We build each fork of a pallet stacker from plates; this is its long middle piece. Two per truck, 800 a year.

Measure from the fork face and the floor, forks lowered. The fork is 182 mm wide, its top at 86 mm and its lower edge at 31 mm. At the root, two upright heel plates, 20 mm thick, form its outer sides. They end 217 mm from the face at the top and 250 mm at the bottom. Inside each lies an 8 mm strip at top height, tapering from 22 mm wide at the face to 6 mm at the heel's end. The tip is welded on 1,105 mm from the face.

Under the fork lies a fixed leg, 126 mm wide and 76 mm high. Its two wheels, 85 mm high and 66 mm wide with play, stand 620 and 710 mm from the face and can rock by 3 mm.

600 kg rests on each fork, spread over 1,200 mm from the face. Pallets scrape along it.

The fork must cover a leg and still be only 55 mm high, so it has to be a channel, open below. I laser cut it from 8 mm S355 and bend two sides down with an inside radius of 10 mm. The top's underside lies at 78 mm, 2 mm over the leg, and 166 mm inside leaves 20 mm beside it.

The worst section is just past the heels, 250 mm from the face. There 4.9 N/mm × 950² / 2 = 2.2 kNm acts on 12,500 mm³, which gives 176 MPa, half the yield strength.

At the root the sides are cut away along the heels' slanted ends. The top is cut to the strips' taper, so most of each seam runs along the fork. Only its last 26 mm, at the ends of strip and heel, run straight across it.

The wheels stand higher than the underside, so the top has a window of 108 x 170 mm over them, with 25 mm corner radii. The bending moment has fallen to 0.94 kNm there, about 86 MPa.

The part in build123d (millimetres):

```python
"""Fork deck. x runs from the fork's middle, y from the truck's nose and z from the floor; the fork face lies at y = 535."""

import functools
import math
from build123d import *

FORK_FACE = 535
LOAD_Y = 1200
FORK_W, FORK_H, FORK_TOP, FORK_T, FORK_R = 182, 55, 86, 8, 10  # EN 13698-1 pallet, 100 high openings
FORK_BOTTOM, HEEL_T, HEEL_END, HEEL_TOE, HEEL_FLANGE = FORK_TOP - FORK_H, 20, 752, 785, (22, 6)
TIP_Y = 1640
Z = Vector(0, 0, 1)
ADD = Mode.ADD
CUT = Mode.SUBTRACT
piece = functools.cache


def sin(degrees):
    return math.sin(math.radians(degrees))


def tan(degrees):
    return math.tan(math.radians(degrees))


def contour(points, closed=True):
    """Lines through (u, v) corners; a third number rounds that corner."""
    corners, runs = [Vector(p[0], p[1]) for p in points], []
    for k, (here, point) in enumerate(zip(corners, points)):
        if len(point) < 3 or not point[2]:
            runs.append([here])
            continue
        a, b = (corners[k - 1] - here).normalized(), (corners[(k + 1) % len(corners)] - here).normalized()
        half, r = a.get_angle(b) / 2, point[2]
        runs.append([here + a * r / tan(half), here + (a + b).normalized() * (r / sin(half) - r), here + b * r / tan(half)])
    edges = []
    for k, run in enumerate(runs):
        if len(run) == 3:
            edges.append(Edge.make_three_point_arc(*run))
        following = runs[(k + 1) % len(runs)][0]
        if (closed or k < len(runs) - 1) and (following - run[-1]).length > 1e-6:
            edges.append(Edge.make_line(run[-1], following))
    return Wire(edges)


class Outline(BaseSketchObject):
    """A polygon whose corners may be rounded."""

    def __init__(self, *points, mode=ADD):
        turning = sum(a[0] * b[1] - b[0] * a[1] for a, b in zip(points, points[1:] + points[:1]))
        super().__init__(Face(contour(points if turning > 0 else points[::-1])), mode=mode)


def span(u0, u1, v0, v1, r=0):
    """The corners of a rectangle between two pairs of limits."""
    return [(u0, v0, r), (u1, v0, r), (u1, v1, r), (u0, v1, r)]


def block(x0, x1, y0, y1, z0, z1, r=0, mode=ADD):
    """A block between limits, its upright edges rounded by r."""
    extrude(Face(contour(span(x0, x1, y0, y1, r))).moved(Location((0, 0, z0))), z1 - z0, dir=Z, mode=mode)


class Strip(BaseSketchObject):
    """The section of a bent sheet along its middle line, t thick with inside radius r."""

    def __init__(self, *points, t, r):
        ways = [(Vector(b) - Vector(a)).normalized() for a, b in zip(points, points[1:])]
        faces = {1: [], -1: []}
        for point, before, after in zip(points, [ways[0], *ways], [*ways, ways[-1]]):
            left, bend = Z.cross(before + after) / (1 + before.dot(after)), before.cross(after).Z
            for side, corners in faces.items():
                corner = Vector(point) + left * side * t / 2
                corners.append((corner.X, corner.Y, 0 if abs(bend) < 1e-9 else r + t * (bend * side < 0)))
        super().__init__(Face(contour(faces[-1] + faces[1][::-1])))


HEEL_TAPER = [(0, FORK_FACE), (HEEL_FLANGE[0], FORK_FACE), (HEEL_FLANGE[1], HEEL_END), (0, HEEL_END)]


@piece
def make_fork_deck():
    x, z = (FORK_W - FORK_T) / 2, FORK_TOP - FORK_T / 2
    with BuildPart() as part:
        with BuildSketch(Plane.XZ.offset(-TIP_Y)):
            Strip((-x, FORK_BOTTOM), (-x, z), (x, z), (x, FORK_BOTTOM), t=FORK_T, r=FORK_R)
        extrude(amount=TIP_Y - FORK_FACE)
        for k in (-1, 1):
            with BuildSketch(Plane.YZ.offset(k * (FORK_W / 2 - HEEL_T))):
                Outline((FORK_FACE, FORK_BOTTOM), (HEEL_TOE, FORK_BOTTOM), (HEEL_END, FORK_TOP - FORK_T - FORK_R), (HEEL_END, FORK_TOP), (FORK_FACE, FORK_TOP))
            extrude(amount=k * HEEL_T, mode=CUT)
            with BuildSketch(Plane.XY.offset(FORK_TOP)):
                Outline(*[(k * (FORK_W / 2 - HEEL_T - u), v) for u, v in HEEL_TAPER])
            extrude(amount=-FORK_T, mode=CUT)
        block(-54, 54, LOAD_Y - 85, LOAD_Y + 85, FORK_TOP - FORK_T, FORK_TOP, r=25, mode=CUT)
    return part.part


result = make_fork_deck()
```
